Under each side cover of a robot's wrist, two cable plugs must be kept from rattling and from touching a belt. The fitter should press them in and pull them out by hand.

- Plugs: 12 mm wide, 10 high, 30 long, side by side. Each has two ribs with a 10.2 mm gap between them, by which it can be located.
- Mounting: a flat floor with two M3 threads on the holder's middle line, 14.6 and 22.6 mm from the near end of that gap.
- Leads up to 5.5 mm thick must pass beneath the plugs.
- Room: 27 mm above the floor and 34 mm across.
- The arm shakes; the load is only the plugs and a tug on their leads.
- 400 a year, two to an arm.

Leads run underneath, so the holder is a cradle on a stem. The stem is 12 mm wide, and the cradle's wings leave 9 mm of height on both sides of it. The plugs rest 12 mm above the floor.

The cradle is 10 mm thick and drops between the plugs' ribs, which stops them sliding lengthwise. A thin post parts the two plugs. Outside, each is held by an arm 2 mm thick with a barb that hooks over it by 0.8 mm. The arm is about 11 mm long, so snapping in strains it by 1.5 x 2 x 0.8 / 10.9² = 2.0 %, which PA12 bears repeatedly.

The plugs must also come out by hand. Barbs flat underneath would lie square to the pull, which then would not open the arms. So that face slopes at 45°, from 22 mm above the floor at the arm to 22.9 mm at the barb's tip. The arms end at 24.9 mm, which the room allows. To bend an arm of sintered PA12 (1700 N/mm², 6.7 mm⁴) by 0.8 mm at the barb's tip then takes 3 x 1700 x 6.7 x 0.8 / 10.9³ = 21 N. With a friction of 0.3 on the slope and on the post, a pull of 21 x (1.3 / 0.7 + 0.3) = 45 N frees a plug, which a hand can give.

At 400 a year no mould pays, so it is sintered from nylon powder. It is built with the arms lying in the layers, so that bending does not pull layers apart.

The foot runs out past the cradle, where a key reaches both screws before the plugs go in.

The model, in CadQuery:

```python
"""Plug holder. A cradle on a stem: two plugs snap in from above, and leads pass under it.

The floor is z = 0. x runs from the cradle's near face, which lies 0.1 mm inside the near end of the gap between the plugs' ribs.
"""

import cadquery as cq

FLOAT = 0.1
CLEAR = {3: 3.4, 4: 4.5, 5: 5.5, 6: 6.6, 8: 9, 10: 11, 12: 13.5}
WRIST_PLUG = (12, 10, 30)
PLUG_PITCH = 14.4
PLUG_HEIGHT = 12
HOLDER_T, HOLDER_WALL, HOLDER_BARB, HOLDER_FOOT = 10, 2, 0.8, (27, 12, 3)
PLUG_HOLDER_SCREWS = [(x, 0) for x in (14.5, 22.5)]

(length, width, thick), top = HOLDER_FOOT, PLUG_HEIGHT + WRIST_PLUG[1] + FLOAT
inner, outer = ((PLUG_PITCH + side * (WRIST_PLUG[0] + 2 * FLOAT)) / 2 for side in (-1, 1))
barb, rim = outer - FLOAT - HOLDER_BARB, outer + HOLDER_WALL
tip = top + HOLDER_BARB  # a barb's underside rises to here at 45 degrees, so that a pull on the plug opens the arm
under = PLUG_HEIGHT - thick
half = [(width / 2, 0), (width / 2, under), (rim, under), (rim, tip + 2), (outer + 0.5, tip + 2), (barb, tip + 0.4), (barb, tip), (outer, top - FLOAT), (outer, PLUG_HEIGHT),
        (inner, PLUG_HEIGHT), (inner, top)]

cradle = (
    cq.Workplane("YZ")
    .polyline(half + [(-y, z) for y, z in half[::-1]])
    .close()
    .extrude(HOLDER_T)
    .edges("|X")
    .edges(cq.selectors.BoxSelector((-1, -width / 2 - 1, under - 1), (HOLDER_T + 1, width / 2 + 1, under + 1)))
    .fillet(2)
    .edges("|X")
    .edges("<Y or >Y")
    .edges("<Z")
    .fillet(1)
)

foot = (
    cq.Workplane("XY")
    .box(length, width, thick, centered=(False, True, False))
    .faces(">Z")
    .workplane(origin=(0, 0, 0))
    .pushPoints(PLUG_HOLDER_SCREWS)
    .hole(CLEAR[3])
)

result = cradle.union(foot)
```
